- Seals the flat side cover of a greased gear case on a robot's wrist.
- Datum: the cover's own x and y, on the joint face.
- The cover has a recess 0.8 deep, from x = −113.5 to 152.5 and y = ±57.5, with corners of radius 10.
- The case's opening runs from x = −108 to 147. It is ±52 high as far as x = 106, and ±34 from x = 114 on.
- Six M6 screws at x = −84, 12 and 116, y = ±62, pull the faces metal to metal.
- Grease ports of M10 at (112, 0) and (−72, ±36) stay open.
- Mineral grease, no pressure to speak of; the cover comes off for service.
- 1,000 a year, plus spares.

Grease rules out natural rubber, so this is NBR sheet. A flat ring is cut in one stroke with a steel-rule die, which is cheap enough for this number.

The cover closes metal to metal, so the recess alone sets the squeeze: 1 mm sheet in 0.8 mm of depth gives 20 %, however hard the screws are pulled.

The outside follows the recess with 0.5 mm to spare, 265 × 114. It overlaps the rim of the opening by 5 mm on the long sides and at both ends, and stays inside the screw holes, so it needs none of its own. Along its sides the ring is 12 to 13 mm wide, broad enough to handle without tearing. Its inner edge, at y = ±44, leaves the grease ports free.

The part in FreeCAD (millimetres):

```python
"""Cover gasket."""

import FreeCAD as App
import Part
from FreeCAD import Vector

GASKET = 1


def oblong(u0, u1, v0, v1, radius):
    """A rectangular block of the gasket's thickness with rounded corners."""
    block = Part.makeBox(u1 - u0, v1 - v0, GASKET, Vector(u0, v0, 0))
    upright = [e for e in block.Edges if e.BoundBox.ZLength > GASKET / 2]
    return block.makeFillet(radius, upright)


GASKET_OUTSIDE, GASKET_INSIDE = (-113, 152, -57, 57, 10), (-100, 140, -44, 44, 20)

result = oblong(*GASKET_OUTSIDE).cut(oblong(*GASKET_INSIDE))
Part.show(result)
```
